- Joins two servos at right angles in a robot's left shoulder.
- Datum: arm servo's axis at its case floor; x forward, y outward, z up, in mm.
- Both cases: 39 × 20 × 30, the floor's edges chamfered 0.7; in the floor four M2 threads, and an M3 on the output's axis.
- Arm servo: floor on y = 0, case outward, x from −28 to 11. M2 at x = −25 and 8, z = ±7. Its lead leaves the front at y = 8, z = 0; it slides in from behind.
- Roll servo: floor on x = 11.5, case rearward, axis at y = 1, z = 21. M2 at y = −7 and 26, z = 14 and 28.
- A pivot pin stands on this part behind each floor, held by the M3.
- Room: moving plates pass 4.0 behind each floor.
- Torque of each servo: 0.35 N m, 1.0 at stall.
- One a year.

The two floors are at right angles, so one sheet with one bend can carry both. I use 1.52 mm 5052 aluminium, laser-cut. Behind it 2.5 mm is left for the M2 heads, which stand 1.6 mm high.

One leg lies under the arm servo. The other runs across its front and rises to the roll servo. Both are 19.4 mm wide along the cases, just under their 20 mm. A 3.4 mm hole on each axis passes the pivot's screw. The arm servo's two front M2 holes end 0.7 mm from the start of the bend, and bending would draw them oval. So these two are left out of the laser's flat pattern and drilled to 2.4 mm after bending, set out from the rear two.

The weakest place in bending is where the front leg rises, 21 mm wide beside a relief cut. The arm servo's reaction bends it: 350 N mm / (21 × 1.52² / 6) = 43 MPa, and about 124 MPa at stall, below the 193 MPa at which 5052-H32 yields. The same reaction twists the front leg at the lead's hole, where about 14 mm of its width is left: 3 × 350 N mm / (14 × 1.52²) = 32 MPa of shear, and about 93 MPa at stall, below the 111 MPa at which it yields in shear. The relief ends in a 6 mm round so that no sharp corner starts a crack.

The servo's lead passes a closed 6 mm hole in the front leg.

The model, in FreeCAD:

```python
"""Left shoulder carrier. The arm servo's axis meets its case floor at (-66.5, 74, 251.5); x forward, y outward, z up."""

import math

import FreeCAD as App
import Part
from FreeCAD import Vector

SHEET, BEND_R = 1.52, 1.6  # aluminium brackets
CORNER = 2
M2_CLEAR = 2.4
M3_CLEAR = 3.4
SERVO_L = 39
SERVO_H = 30
SERVO_NOSE = 11
SERVO_MID = SERVO_NOSE - SERVO_L / 2
SERVO_PITCH = 21  # two servos side by side
FLOOR_HOLES = [(SERVO_MID + x, y) for x in (-16.5, 16.5) for y in (-7, 7)]  # M2
LEAD_EXIT = 22  # under the top face
CARRIER_W = 19.4
ARM_X, ARM_Z, ARM_TOP = -66.5, 251.5, 104
ARM_FLOOR = ARM_TOP - SERVO_H
ROLL_Y = 75
ROLL_Z = ARM_Z + SERVO_PITCH
ROLL_FLOOR = ARM_X + SERVO_NOSE + 0.5
CARRIER_RELIEF, CARRIER_LEAD_HOLE = 6, 6  # the round relief at the end of the shoulder carrier's bend, and the hole for the arm servo's lead


def make_right_shoulder_carrier():
    """Holds the roll servo over the arm servo, at right angles. The left one is its mirror image; here y points inward."""
    tail = SERVO_L - SERVO_NOSE
    lead, relief = ARM_TOP - LEAD_EXIT, ARM_FLOOR + CORNER + CARRIER_RELIEF / 2
    bottom, top = ARM_Z - CARRIER_W / 2, ARM_Z + CARRIER_W / 2

    # the arm servo's floor and the bend
    bend_x, bend_y = ROLL_FLOOR - BEND_R, -ARM_FLOOR - BEND_R
    outer_r = BEND_R + SHEET

    def on_bend(radius, angle):
        a = math.radians(angle)
        return Vector(bend_x + radius * math.cos(a), bend_y + radius * math.sin(a), bottom)

    a = Vector(ARM_X - tail, -ARM_FLOOR, bottom)
    b = Vector(ARM_X - tail, -ARM_FLOOR + SHEET, bottom)
    section = Part.Wire([
        Part.makeLine(a, on_bend(BEND_R, 90)),
        Part.Arc(on_bend(BEND_R, 90), on_bend(BEND_R, 45), on_bend(BEND_R, 0)).toShape(),
        Part.makeLine(on_bend(BEND_R, 0), on_bend(outer_r, 0)),
        Part.Arc(on_bend(outer_r, 0), on_bend(outer_r, 45), on_bend(outer_r, 90)).toShape(),
        Part.makeLine(on_bend(outer_r, 90), b),
        Part.makeLine(b, a),
    ])
    floor = Part.Face(section).extrude(Vector(0, 0, CARRIER_W))

    # the roll servo's plate, with the relief in its outline
    def on_plate(y, z):
        return Vector(ROLL_FLOOR, y, z)

    relief_r = CARRIER_RELIEF / 2
    relief_z = top + relief_r
    roll_bottom, roll_top = ROLL_Z - CARRIER_W / 2, ROLL_Z + CARRIER_W / 2
    relief_start = on_plate(-relief, top)
    relief_end = on_plate(-relief + math.sqrt(relief_r**2 - (relief_z - roll_bottom)**2), roll_bottom)
    outline = Part.Wire([
        Part.Arc(relief_start, on_plate(-relief - relief_r, relief_z), relief_end).toShape(),
    ] + Part.makePolygon([
        relief_end,
        on_plate(-ROLL_Y + SERVO_NOSE, roll_bottom),
        on_plate(-ROLL_Y + SERVO_NOSE, roll_top),
        on_plate(-ROLL_Y - tail, roll_top),
        on_plate(-ROLL_Y - tail, bottom),
        on_plate(bend_y, bottom),
        on_plate(bend_y, top),
        relief_start,
    ]).Edges)
    plate = Part.Face(outline).extrude(Vector(SHEET, 0, 0))

    carrier = floor.fuse(plate).removeSplitter()

    along_x, along_y = Vector(1, 0, 0), Vector(0, 1, 0)
    holes = [
        Part.makeCylinder(M3_CLEAR / 2, SHEET, on_plate(-ROLL_Y, ROLL_Z), along_x),
        Part.makeCylinder(CARRIER_LEAD_HOLE / 2, SHEET, on_plate(-lead, ARM_Z), along_x),  # the arm servo's cores pass it before they go into their plug
        Part.makeCylinder(M3_CLEAR / 2, SHEET, Vector(ARM_X, -ARM_FLOOR, ARM_Z), along_y),
    ]
    for x, y in FLOOR_HOLES:  # the two M2 holes beside the bend are drilled after bending
        holes.append(Part.makeCylinder(M2_CLEAR / 2, SHEET, on_plate(-ROLL_Y + x, ROLL_Z + y), along_x))
        holes.append(Part.makeCylinder(M2_CLEAR / 2, SHEET, Vector(ARM_X + x, -ARM_FLOOR, ARM_Z + y), along_y))
    return carrier.cut(holes)


def make_left_shoulder_carrier():
    return make_right_shoulder_carrier().mirror(Vector(0, 0, 0), Vector(0, 1, 0))


result = make_left_shoulder_carrier()
Part.show(result)
```
